Background: each motor pod of a spraying drone holds a speed controller, and its leads arrive through the hollow arm. Water that finds its way into the arm must not follow them into the pod.

The opening to close is a round of 15.5 mm radius about the arm's axis, cut off flat 3.5 mm above that axis, with 2 mm corners. It is a cast passage about 15 mm deep that narrows slightly.

- Two 4.5 mm silicone leads and two thin signal wires pass through together, centred 5.5 mm below the axis.
- Their plugs are already fitted and are larger than the bundle.
- It is fitted by hand from inside the pod and must come out again for repairs.
- It meets vibration, damp and traces of spray, but no pressure.
- 1,200 a year.

With no pressure to hold, a soft plug that fills the opening will do, and it can be pulled out again. I use closed-cell foam, since open cells would soak up water and pass it on. The shape is flat, so it is die-cut from 8 mm sheet.

The outline is that of the opening, grown by 2 mm all round. The foam is squeezed by that much when pushed in, which holds it against vibration and takes up the passage's slight taper.

The leads go through an 8.5 mm hole 5.5 mm below the axis. Side by side the two large ones measure 9 mm, so the foam grips them. The plugs would never pass such a hole; a 1 mm slit therefore runs from it up through the flat edge, and the bung is opened and slipped over the leads. Once it is in place, the squeeze shuts the slit.

CAD program (FreeCAD, mm):

```python
"""Pod bung. Closed-cell foam; it shuts the cable way against water from the tube"""

import math

import FreeCAD as App
import Part
from FreeCAD import Vector

TUBE_D = 35
SEAL_BUSH_T = 8
SEAL_BUSH_BORE = 8.5
SEAL_BUSH_SLIT = 1
POD_TOP = 8
POD_DECK = 4
BUNG_HOLE_Z = -5.5
BUNG_SQUEEZE = 2


def lead_slot(at):
    """In a foam bush, the leads' hole and the slit that leads to it; the squeeze shuts the slit."""
    r = SEAL_BUSH_BORE / 2
    x = SEAL_BUSH_SLIT / 2
    y = math.sqrt(r**2 - x**2)
    low_right, low_left = at + Vector(x, y, 0), at + Vector(-x, y, 0)
    top_right, top_left = at + Vector(x, TUBE_D, 0), at + Vector(-x, TUBE_D, 0)
    edges = [
        Part.Arc(low_left, at + Vector(0, -r, 0), low_right).toShape(),
        Part.makeLine(low_right, top_right),
        Part.makeLine(top_right, top_left),
        Part.makeLine(top_left, low_left),
    ]
    return Part.Face(Part.Wire(edges))


def cable_way_section(squeeze=0):
    r = TUBE_D / 2 - 2 + squeeze
    top = POD_TOP - POD_DECK - 0.5 + squeeze
    corner_r = 2 + squeeze

    # centre of the right corner's round, and the angle where it meets the big arc
    cy = top - corner_r
    cx = math.sqrt((r - corner_r)**2 - cy**2)
    a = math.atan2(cy, cx)
    mid = (a + math.pi / 2) / 2

    side_right = Vector(r * math.cos(a), r * math.sin(a), 0)
    mid_right = Vector(cx + corner_r * math.cos(mid), cy + corner_r * math.sin(mid), 0)
    top_right = Vector(cx, top, 0)
    side_left = Vector(-side_right.x, side_right.y, 0)
    mid_left = Vector(-mid_right.x, mid_right.y, 0)
    top_left = Vector(-cx, top, 0)

    edges = [
        Part.Arc(side_left, Vector(0, -r, 0), side_right).toShape(),
        Part.Arc(side_right, mid_right, top_right).toShape(),
        Part.makeLine(top_right, top_left),
        Part.Arc(top_left, mid_left, side_left).toShape(),
    ]
    return Part.Face(Part.Wire(edges))


bung = cable_way_section(BUNG_SQUEEZE).extrude(Vector(0, 0, SEAL_BUSH_T))
bung = bung.cut(lead_slot(Vector(0, BUNG_HOLE_Z, 0)).extrude(Vector(0, 0, SEAL_BUSH_T)))

result = bung
Part.show(result)
```
